- Holds eight laser diodes and their optics in line and passes 56 W of heat to two sinks, front and rear.
- Datum: x and y from the exit beam, z up from the underside.
- Diodes: four a side, facing inward at y 0, z 22, 32, 42 and 52. Copper flange 9 mm (+0/-0.025) x 1.5; can 6.6 x 3.4.
- Each has a collimator in an M5 x 0.5 barrel, 3.6 mm long, starting 5.5 mm in from the flange's back.
- Optics up to 8 mm high stand on a floor at y 4, within x -4 to 8.5 and z 0 to 57. The beam leaves downward.
- Sink screws, M3: x ±8.25, z 4 and 61. Nozzle plate screws, M3: x ±14 from below. Diode clamp screws, M3: z 14.5 and 59.5 on both sides.
- A 2.9 x 5 mm thermistor sits in the top.
- Room: 45 mm wide. 500 a year.

Heat and alignment both ask for one solid piece. Copper conducts about twice as well as aluminium and expands like the diodes' copper flanges, so the press fit holds when warm. The block is milled from bar, 36 x 14 x 65 mm.

The diode seats are 8.95 mm H7, which grips the flanges by 0.01 to 0.05 mm. At 10 mm pitch about 1 mm of copper remains between seats. Behind each seat a 7 mm bore clears the can, and the last 2.9 mm of the 8 mm side wall has an M5 x 0.5 thread, so every collimator is focused by turning its barrel.

The optics stand in a pocket 20 mm wide and 11 mm deep, open to the front, where the sink closes it. Its floor is 3 mm thick. A 10 mm channel lets the beam out below.

The sink screws' threads run right through, so both sinks use the same four holes. Seats and threads of one side are cut in one set-up to share an axis.

CAD program (CadQuery, mm):

```python
"""Diode block."""

import math
import cadquery as cq

PITCH = {2.5: 0.45, 3: 0.5, 4: 0.7, 5: 0.8}
LEAD_IN = 0.3  # at the mouth of a seat
BASE_SCREW = 14
KEEPER_DEEP = 5
BASE_DEEP = 9
BENCH_W, BENCH_D, BENCH_L = 36, 14, 65  # copper diode block
BENCH_ROOM, BENCH_END, BENCH_FLOOR, BENCH_R, BENCH_EXIT = 20, 8, 4, 2.5, 10
DIODE_FLANGE = 1.5
DIODE_BORE = 7
DIODE_SEAT = 8.95  # H7: a press fit on the TO-5 flange, 9 +0/-0.025
DIODE_DEEP = 5.1
DIODE_Z = [22 + 10 * k for k in range(4)]
KEEPER_SCREWS = (DIODE_Z[0] - 7.5, DIODE_Z[-1] + 7.5)
BARREL_THREAD = 5
PROBE_L = 5
PROBE_HOLE = 3
PROBE_Y = -3
SINK_RIB = 7
SINK_BOSS = (13, 7)
FIN_PITCH = 2.6
FINS = [(SINK_RIB / 2 + SINK_BOSS[0]) / 2 + k * FIN_PITCH for k in (-1, 0, 1)]
SINK_SCREWS = [(s * FINS[1], z) for z in (BENCH_END / 2, BENCH_L - BENCH_END / 2) for s in (-1, 1)]
X, Z = cq.Vector(1, 0, 0), cq.Vector(0, 0, 1)
BOTH = (-1, 1)


def at(x, y, z, up=Z):
    """The place of a piece whose z points along up."""
    along = Z if abs(up.x) > 0.5 else X
    return cq.Location(cq.Plane(origin=(x, y, z), xDir=along, normal=up))


def turned(points):
    """A cutter with its mouth at z = 0, from the (radius, z) points of its profile."""
    return cq.Workplane("XZ").polyline(points).close().revolve(360, (0, 0), (0, 1)).val()


def drill_tip(d, point=140):
    return d / 2 / math.tan(math.radians(point / 2))


def drilled(d, deep):
    """A blind hole that ends in the drill's point."""
    return turned([(0, 0), (d / 2, 0), (d / 2, -deep), (0, -deep - drill_tip(d))])


def tapped(d, deep):
    """A blind thread, drilled three pitches deeper."""
    core = d - PITCH[d]
    end = deep + 3 * PITCH[d]
    return turned([
        (0, 0),
        (d / 2, 0),
        (d / 2, -deep),
        (core / 2, -deep),
        (core / 2, -end),
        (0, -end - drill_tip(core)),
    ])


def diode_seat():
    """The stepped bore of a diode, with a lead-in at its mouth."""
    deep = (BENCH_W - BENCH_ROOM) / 2 + 1
    return turned([
        (0, 0),
        (DIODE_SEAT / 2 + LEAD_IN, 0),
        (DIODE_SEAT / 2, -LEAD_IN),
        (DIODE_SEAT / 2, -DIODE_FLANGE),
        (DIODE_BORE / 2, -DIODE_FLANGE),
        (DIODE_BORE / 2, -DIODE_DEEP),
        (BARREL_THREAD / 2, -DIODE_DEEP),
        (BARREL_THREAD / 2, -deep),
        (0, -deep),
    ])


def optics_room():
    """The pocket that the front sink shuts, with the channel that leads the beam out at its foot."""
    floor = cq.Workplane("XZ", origin=(0, BENCH_FLOOR, 0))
    room = (
        floor.center(0, BENCH_L / 2)
        .rect(BENCH_ROOM, BENCH_L - 2 * BENCH_END)
        .extrude(BENCH_D)
        .edges("|Y")
        .fillet(BENCH_R)
    )
    channel = (
        cq.Workplane("XZ", origin=(0, BENCH_FLOOR, 0))
        .center(0, BENCH_END)
        .rect(BENCH_EXIT, 2 * BENCH_END)
        .extrude(BENCH_D)
    )
    return room.union(channel)


block = (
    cq.Workplane("XY")
    .box(BENCH_W, BENCH_D, BENCH_L, centered=(True, True, False))
    .cut(optics_room())
)

seat = diode_seat()
keeper_hole = tapped(3, KEEPER_DEEP)
base_hole = tapped(3, BASE_DEEP)
for s in BOTH:
    for z in DIODE_Z:
        block = block.cut(cq.Workplane(obj=seat.moved(at(s * BENCH_W / 2, 0, z, X * s))))
    for z in KEEPER_SCREWS:
        block = block.cut(cq.Workplane(obj=keeper_hole.moved(at(s * BENCH_W / 2, 0, z, X * s))))
    block = block.cut(cq.Workplane(obj=base_hole.moved(at(s * BASE_SCREW, 0, 0, Z * -1))))

block = block.cut(
    cq.Workplane("XZ", origin=(0, BENCH_D / 2, 0))
    .pushPoints(SINK_SCREWS)
    .circle(3 / 2)
    .extrude(BENCH_D)
)
block = block.cut(cq.Workplane(obj=drilled(PROBE_HOLE, PROBE_L).moved(at(0, PROBE_Y, BENCH_L))))

result = block
```
